A small motor built into a robot's wrist turns the tool through a strain-wave reducer. Its shaft carries everything that spins. Heights are from the top face of the lower bearing.

- Two ball bearings, 12 mm bore, 6 mm wide: at −6 to 0 and at 27 to 33. Their inner rings must not creep.
- Motor rotor: 16 mm bore, glued on, at 5 to 22.
- Oil seal, 12 mm lip, at −12 to −8. Grease below it, a dry motor above.
- Reducer input: 9 mm bore with one flat 3.5 mm from the axis, at −33.5 to −17. It must be driven without slip and come off downward.
- Encoder disc: 8 mm bore, at 39 to 45.
- 3,000 rpm; 1.5 N m at peak, reversing.
- 300 shafts a year.

The bores step down toward both ends, so the shaft can too, and each piece slides on from its own side. It is 78 mm long, turned from 42CrMo4 bar, which also stands up to the seal's lip at under 2 m/s.

Both bearing seats are 12.01 mm, a light press fit. A 20 mm collar just above the lower bearing locates the rotor, which sits on 15.96 mm with room for glue. Narrower shoulders beside the bearings touch only their inner rings.

The lower end is 8.97 mm with a milled flat, 1 mm deep and 14 long, which drives the reducer. The shaft stops 0.5 mm short of the reducer's hub, so a screw in the M3 thread pulls the hub up against the 12 mm step.

Torque hardly matters: 1.5 N m in 9 mm is about 10 MPa. The neighbours' bores set the diameters.

CAD program (CadQuery, mm):

```python
"""J4 shaft."""

import cadquery as cq

PITCH = {3: 0.5, 4: 0.7, 5: 0.8, 6: 1, 8: 1.25, 10: 1.5, 12: 1.75, 14: 2, 16: 2}
LEAD_IN = 0.5
SHAFT_PLAY = 0.03
BEARING_GRIP = 0.01
B_6901 = (12, 24, 6)


class WAVE_20:
    bore = 9


class J4:
    ledge = 16
    stator_seat = -8
    deck = -11
    rotor = (16, 30)


class J4_FLAT:
    depth = 1
    length = 14


def tapped(d, depth):
    """A blind thread, and the run of its drill beyond."""
    return (d, depth), (d - PITCH[d], depth + 3 * PITCH[d])


J4_UPPER_BEARING = J4.ledge
J4_SHAFT_ENDS = (-44, 34)


def j4_shaft_section():
    """Radii and heights; z = 0 lies 11 above the top face of the lower bearing."""
    low, high = J4_SHAFT_ENDS
    nose, journal = (WAVE_20.bore - SHAFT_PLAY) / 2, (B_6901[0] + BEARING_GRIP) / 2
    hub, step = J4.rotor[0] / 2 - 0.02, J4_UPPER_BEARING + B_6901[2]
    return [
        (0, low),
        (nose - LEAD_IN, low),
        (nose, low + LEAD_IN),
        (nose, -28),
        (journal - LEAD_IN, -28),
        (journal, -26.5),
        (journal, J4.deck),
        (hub - 0.4, J4.deck),
        (hub - 0.4, J4.deck + 1),
        (hub + 2, J4.deck + 1),
        (hub + 2, J4.stator_seat + 2),
        (hub, J4.stator_seat + 2),
        (hub, J4_UPPER_BEARING - 2),
        (hub - 0.4, J4_UPPER_BEARING - 1),
        (hub - 0.4, J4_UPPER_BEARING),
        (journal, J4_UPPER_BEARING),
        (journal, step - LEAD_IN),
        (journal - LEAD_IN, step),
        (4 - 0.01, step),
        (4 - 0.01, high - LEAD_IN),
        (3.5, high),
        (0, high),
    ]


shaft = cq.Workplane("XZ").polyline(j4_shaft_section()).close().revolve(360, (0, 0), (0, 1))

# drives the wave generator
flat = (
    cq.Workplane("XY", origin=(WAVE_20.bore / 2 - J4_FLAT.depth, 0, J4_SHAFT_ENDS[0]))
    .box(10, 20, J4_FLAT.length, centered=(False, True, False))
)
shaft = shaft.cut(flat)

for d, depth in tapped(3, 9):
    shaft = shaft.cut(cq.Workplane("XY", origin=(0, 0, J4_SHAFT_ENDS[0])).circle(d / 2).extrude(depth))

result = shaft
```
